- End of a robot forearm; it holds the first wrist joint's drive. z = 0 is the middle of that joint's turning seam, and x points back along the forearm.
- Forearm tube: bore 80, outside 85, axis at z = 53, end at x = 47.5. It is bonded on with a 0.1 mm glue line. Its keyway, 3.1 wide and 1.1 deep, faces −z and must fix the angle.
- Gear ring Ø50, 5 mm deep against z = 26; eight M3 screws on Ø44, 3 mm dowel at 22.5°.
- Motor: Ø37 nose, Ø54 shoulder at z = 34.5, four M4 bolts on Ø64 at ±60° and ±120°.
- A Ø79 flange turns from z = 1.5; a Ø81 carrier and cap close the far end at z = 102.
- A long key must pass at 0° on Ø64.
- Four leads enter through the tube.
- Peak 36 N m at the joint, and up to 107 N m of bending at the tube.
- 300 a year, €5,000 for tooling.

The tube is bonded, so the neck ends in a spigot instead of a screwed face. The spigot is Ø79.8 and 20 mm long, which gives π × 80 × 20 ≈ 5,000 mm² of glue. Its bore is 73 mm; the 3.4 mm wall left sees 107,000 / 15,000 mm³ = 7 MPa. A 3 mm pin pressed through that wall stands 1 mm out of it and runs in the keyway.

The rest is a barrel with a bulkhead across it and a room behind the neck. That takes a core, so it is sand cast in A356, aged to T6 for threads and screw seats, and milled from three sides.

- The barrel is Ø87 with 3.5 mm cast walls, and the neck Ø85, flush with the tube.
- The bulkhead is 5 mm thick under the gear screws, with room for their heads below the motor's seat.
- Both ends are bored to Ø81, so the flange turns with 1 mm all round.
- One 4.5 mm hole passes the key.

CAD program (build123d, mm):

```python
"""Forearm housing."""

from types import SimpleNamespace
from build123d import *

WRIST_OFFSET = 102  # J4 to J5 sideways, and J5 to J6
SEAM = 3
WALL = 3.5  # cast walls
STOCK = 1.5  # left on cast faces that are machined
NECK_R = 3
GUSSET, NECK_GUSSET, BOSS_GUSSET = 2, 1.5, 1  # metal that fills a cored corner at 45 degrees: round a bulkhead, behind a neck's face and on the gear's boss
BREAK = 0.3  # broken edges
LEAD = 0.5  # lead-in of pilots and seats
PITCH = {2.5: 0.45, 3: 0.5, 4: 0.7, 6: 1}
CLEARANCE = {2.5: 2.9, 3: 3.4, 4: 4.5}
DOWEL, DOWEL_TIGHT, DOWEL_DEPTH = 3, 0.02, 5  # pressed so deep into a hole that is so much under size
DOWEL_HOLE = DOWEL - DOWEL_TIGHT
DOWEL_ROOM = DOWEL_DEPTH + 0.5
MOUTH_DEPTH, CAP_MOUTH = 9, 19  # a barrel is bored so deep at the gear's end and at the cap's
FLANGE_T = 4  # output flange
TUBE_WALL = 1
PILOT_DEPTH = 4
NECK_THREAD = 9.5  # depth of a neck's M3 threads
GEAR_FACE = FLANGE_T - SEAM / 2
BULKHEAD_T = 5  # under the gear screws
GEAR_PILOT = 5
HEAD_ROOM = 3.5  # for the gear screws' heads
WEB_T = 6  # bulkhead outside the gear, up to the level of the motor's seat; the stock stays on there and makes it 7.5
SERVICE_HOLE = 4.5  # in the bulkhead, for a long key to the output screws
SEAL_W = 4
TUBE_GAP_L = 10
CAM_SEAT = 2
PLATE_T, PLATE_SPIGOT = 6, 2  # rear plate
TIE, TIE_ANGLES = 4, (60, 120, 240, 300)  # tie bolts
RING_H = 5
HEAD_GAP, HEAD_T = 0.6, 2.4  # encoder read head
TUBE_BEARING, BEARING_FLANGE = (17, 23, 4), (24.5, 0.8)  # F6703
CARRIER_T = 3
STANDOFF_L = 6
SKIRT = 5.5
RIM_GAP = 1.5


def joint_size(**given):
    """The named sizes of one joint, and the levels along z that follow from them."""
    s = SimpleNamespace(**given)
    s.neck_od = s.od - 2
    s.neck_face = s.neck - SEAM / 2
    s.end = s.length - s.cap_h
    s.mouth = s.od - 6
    s.flange_od = s.mouth - 2
    s.cap_thread = s.mouth - 3
    s.inside_gussets = s.od / 2 - WALL - GUSSET - 1
    s.gear_back = GEAR_FACE + s.gear_w
    s.seat = s.gear_back + BULKHEAD_T + HEAD_ROOM
    s.casing_od = s.stator_od + 4
    s.collar_od = s.stator_od + 9.5
    s.plate_pcd = s.stator_od + 5
    s.tie_pcd = s.stator_od + 14
    s.front_bearing_z = s.gear_back + SEAL_W + 2.5
    s.floor = s.front_bearing_z + s.front_bearing[2] + LEAD
    s.stack_z = s.floor + 1 + s.winding
    s.casing_end = s.stack_z + s.stack + s.winding + 1 + PLATE_SPIGOT
    s.rear_bearing_z = s.stack_z + s.stack + 4
    s.plate_top = s.casing_end + PLATE_T
    s.brake_top = s.plate_top + s.brake_h
    s.flats_z = s.plate_top + 3
    s.carrier_z = s.plate_top + s.pillar
    s.carrier_top = s.carrier_z + CARRIER_T
    s.rim_top = s.end - SKIRT - RIM_GAP
    s.ring_z = s.carrier_z - HEAD_T - HEAD_GAP - RING_H
    s.tube_bearing_z = s.carrier_top + BEARING_FLANGE[1] - TUBE_BEARING[2]
    s.tube_end = s.carrier_top + LEAD
    s.board_z = s.carrier_z + STANDOFF_L
    s.brake_seat = s.rear_bearing[0] - 1
    s.flats = s.brake_seat - 1.6
    s.ring_seat = s.rear_bearing[0] - 3
    s.tube_bore = s.tube_od - 2 * TUBE_WALL
    s.snap_z = s.front_bearing_z - s.snap_ring[1] - 0.1
    s.gap_end = s.gear_back - CAM_SEAT + TUBE_GAP_L
    s.plate_bore = s.rear_bearing[1] - 4
    return s


SMALL = joint_size(
    name="Small", od=87, length=109, cap_h=7, cap_edge=3, cap_bevel=(9, 1.2), cross=53, neck=WRIST_OFFSET - 53, blend=4,
    neck_t=7.3, pilot=56, nose=37, pocket=(40, 8), service=(0,),
    gear=14, gear_od=70, gear_w=23.5, outer_w=15, outer_pcd=64, outer_n=8, ring_od=50, ring_pcd=44, ring_n=8,
    race=55, teeth=35.6, cam_bore=16, cam_pcd=20.5, gear_oring=54, output_screw=25,
    stator_od=50, stack=8, winding=4, air_gap=35, rotor_bore=26, shaft_bore=14, tube_od=12,
    front_bearing=(25, 32, 4), rear_bearing=(20, 27, 4), seal_od=32, sleeve=5, snap_ring=(24.2, 1.2, 1.5),
    wave_strip=0.4, wave_free=2.5,
    plate_od=74, tie_length=35, brake_od=52, brake_h=13, brake_pcd=45, brake_screw=20,
    pillar=22, lead=1.4, rated=10, peak=36)
TUBE_BORE, BOND_LINE = 80, 0.1
TENON_L, TENON_BORE, TENON_ROOT = 20, 73, 4  # the spigots of elbow and forearm housing, which are bonded in the tube
KEY_L = 6
KEY_PROUD = 0.9
KEY_PLACE = Location((TUBE_BORE / 2 + KEY_PROUD, 0, TENON_L / 2), (0, 90, 0))
UP = (Align.CENTER, Align.CENTER, Align.MIN)
DOWN = (Align.CENTER, Align.CENTER, Align.MAX)


def section(*points):
    """Half section in the XZ plane from (r, z) or (r, z, edge): a positive edge is a chamfer, a negative one a radius."""
    with BuildSketch(Plane.XZ) as sketch:
        with BuildLine():
            Polyline(*[p[:2] for p in points], close=True)
        make_face()
        for r, z, edge in (p for p in points if len(p) == 3):
            corner = sketch.vertices().sort_by_distance((r, z, 0))[0]
            chamfer(corner, edge) if edge > 0 else fillet(corner, -edge)
    return sketch.sketch


def on_circle(pcd, count, first=0, z=0):
    return [Rot(0, 0, first + k * 360 / count) * Pos(pcd / 2, 0, z) for k in range(count)]


def tap_holes(places, d, depth):
    """Tapped holes, drilled four pitches deeper than their thread."""
    with Locations(*places):
        Cylinder(d / 2, depth, align=DOWN, mode=Mode.SUBTRACT)
        Cylinder((d - PITCH[d]) / 2, depth + 4 * PITCH[d], align=DOWN, mode=Mode.SUBTRACT)


def bores(places, d, depth):
    with Locations(*places):
        Cylinder(d / 2, depth, align=DOWN, mode=Mode.SUBTRACT)


def outer_places(s, z):
    return on_circle(s.outer_pcd, s.outer_n, 180 / s.outer_n, z)


def output_dowel_place(s, z):
    return Pos(0, s.outer_pcd / 2, z)


def ring_places(s, z):
    return on_circle(s.ring_pcd, s.ring_n, 0, z)


def ring_dowel_place(s, z):
    return on_circle(s.ring_pcd, 1, 180 / s.ring_n, z)[0]


def at_angles(pcd, angles, z):
    return [Rot(0, 0, angle) * Pos(pcd / 2, 0, z) for angle in angles]


def service_places(s, z):
    return at_angles(s.outer_pcd, s.service, z)


def tie_places(s, z):
    return at_angles(s.tie_pcd, TIE_ANGLES, z)


def neck_face(s):
    return Location((s.neck_face, 0, s.cross), (0, 90, 0))


def mounting_face(s, face):
    """Where an output flange is screwed on: a pilot, a ring of M3 threads and a dowel hole."""
    revolve(face * section((0, 0), (s.pilot / 2 + LEAD, 0), (s.pilot / 2, -LEAD), (s.pilot / 2, -PILOT_DEPTH), (0, -PILOT_DEPTH)),
            Axis(face.position, Plane(face).z_dir), mode=Mode.SUBTRACT)
    tap_holes([face * p for p in outer_places(s, 0)], 3, NECK_THREAD)
    bores([face * output_dowel_place(s, 0)], DOWEL_HOLE, DOWEL_ROOM)


def tenon(face):
    """The spigot that the forearm tube is bonded on, from its shoulder at the face, with the hole for its key."""
    seat, r = TUBE_BORE / 2 - BOND_LINE, SMALL.neck_od / 2 + 1
    revolve(face * section((seat, 0), (r, 0), (r, TENON_L), (seat - LEAD, TENON_L), (seat, TENON_L - LEAD)), Axis(face.position, Plane(face).z_dir), mode=Mode.SUBTRACT)
    bores([face * KEY_PLACE], DOWEL_HOLE, KEY_L)


def barrel_room(s, past=0):
    """The cored room of a barrel, with the dished bulkhead between gear and motor and stock for the bored mouths."""
    inner, land, low, high = s.od / 2 - WALL, s.mouth / 2 - STOCK, SEAM / 2 + MOUTH_DEPTH + 3, s.end - CAP_MOUTH
    web, top, rim, under = s.seat - WEB_T, s.seat + STOCK, s.gear_back - GEAR_PILOT - STOCK, s.gear_back + BULKHEAD_T + STOCK
    boss, ring, hub, face = s.ring_od / 2 + 3, s.ring_od / 2 - STOCK, s.nose / 2 - STOCK, s.gear_back - STOCK
    return section((0, -past), (land, -past), (land, low - 2), (inner, low), (inner, web, GUSSET), (boss + 0.5, web, BOSS_GUSSET), (boss, rim), (ring, rim), (ring, face, BOSS_GUSSET),
                   (hub, face), (hub, under), (ring, under, GUSSET), (ring, top), (inner, top, GUSSET), (inner, high), (land, high + 2), (land, s.end + past), (0, s.end + past))


def barrel_seats(s):
    """What is bored away in a barrel: from the gear's end, and from the cap's end."""
    start, mouth, rim = SEAM / 2, s.mouth / 2, s.gear_back - GEAR_PILOT
    pilot, heads, under = s.ring_od / 2, s.ring_od / 2 + 0.5, s.gear_back + BULKHEAD_T
    return [section((0, start), (mouth + LEAD, start), (mouth, start + LEAD), (mouth, start + MOUTH_DEPTH), (0, start + MOUTH_DEPTH)),
            section((0, rim - 2), (pilot + 3.3, rim - 2), (pilot + 3.3, rim), (pilot + BREAK, rim), (pilot, rim + BREAK), (pilot, s.gear_back),
                    (s.nose / 2, s.gear_back), (s.nose / 2, under), (heads, under), (heads, s.seat), (s.casing_od / 2 + 1, s.seat),
                    (s.casing_od / 2 + 1, s.seat + 2), (0, s.seat + 2)),
            section((0, s.end - CAP_MOUTH), (mouth, s.end - CAP_MOUTH), (mouth, s.end - LEAD), (mouth + LEAD, s.end), (0, s.end))]


def machine_barrels(s, barrels=(Location(),)):
    for at in barrels:
        revolve([at * seat for seat in barrel_seats(s)], Axis(at.position, (0, 0, 1)), mode=Mode.SUBTRACT)
    bores([at * p for at in barrels for p in ring_places(s, s.gear_back + BULKHEAD_T)], CLEARANCE[3], BULKHEAD_T)
    bores([at * ring_dowel_place(s, s.gear_back + BULKHEAD_T) for at in barrels], DOWEL_HOLE, BULKHEAD_T)
    bores([at * p for at in barrels for p in tie_places(s, s.seat + STOCK)], TIE, WEB_T + STOCK)
    bores([at * p for at in barrels for p in service_places(s, s.seat + STOCK)], SERVICE_HOLE, WEB_T + STOCK)


def saddles(part):
    return [e for e in part.edges() if e.geom_type not in (GeomType.LINE, GeomType.CIRCLE)]


def housing_skin(s, more=0, spigot=0):
    """A barrel and its neck, blended; more lengthens the three ends, and spigot the neck."""
    with BuildPart() as skin:
        with Locations(Location((0, 0, SEAM / 2 - more), (0, 0, 180))):
            Cylinder(s.od / 2, s.end - SEAM / 2 + 2 * more, align=UP)
        with Locations(Location((0, 0, s.cross), (0, 90, 0))):
            Cylinder(s.neck_od / 2, s.neck_face + spigot + 10, align=UP)
        fillet(saddles(skin), s.blend)
        split(bisect_by=Plane.YZ.offset(s.neck_face + spigot + more), keep=Keep.BOTTOM)
    return skin.part


def neck_opening(s, spigot=0):
    """The cored hole in a neck, and the thickness of the wall round it: under a mounting face, or under a spigot."""
    return (TENON_BORE, TENON_ROOT) if spigot else (s.pilot - 2 * STOCK, s.neck_t)


def housing_core(s, past=1, spigot=0):
    hole, thick = neck_opening(s, spigot)
    with BuildPart() as core:
        with BuildSketch(Plane.YZ) as room:  # the neck's room, above and below the bulkhead
            with Locations((0, s.cross)):
                Circle(s.neck_od / 2 - WALL)
            with Locations((0, s.seat - WEB_T)):
                Rectangle(s.od, WEB_T + STOCK, align=(Align.CENTER, Align.MIN), mode=Mode.SUBTRACT)
            fillet(room.edges().filter_by(GeomType.LINE).vertices(), NECK_R)
        extrude(amount=s.neck_face - thick)
        chamfer(core.edges().group_by(Axis.X)[-1], NECK_GUSSET)
        Cylinder(s.inside_gussets, s.end, align=UP, mode=Mode.SUBTRACT)
        revolve(barrel_room(s, past), Axis.Z)
        with Locations(neck_face(s) * Pos(0, 0, -thick)):
            Cylinder(hole / 2, thick + spigot + past, align=UP)
            Cone(hole / 2 - GUSSET, hole / 2, GUSSET, align=DOWN)
    return core.part


s = SMALL
spigot = TENON_L

with BuildPart() as part:
    add(housing_skin(s, spigot=spigot))
    add(housing_core(s, spigot=spigot), mode=Mode.SUBTRACT)
    machine_barrels(s)
    tenon(neck_face(s)) if spigot else mounting_face(s, neck_face(s))

result = part.part
```
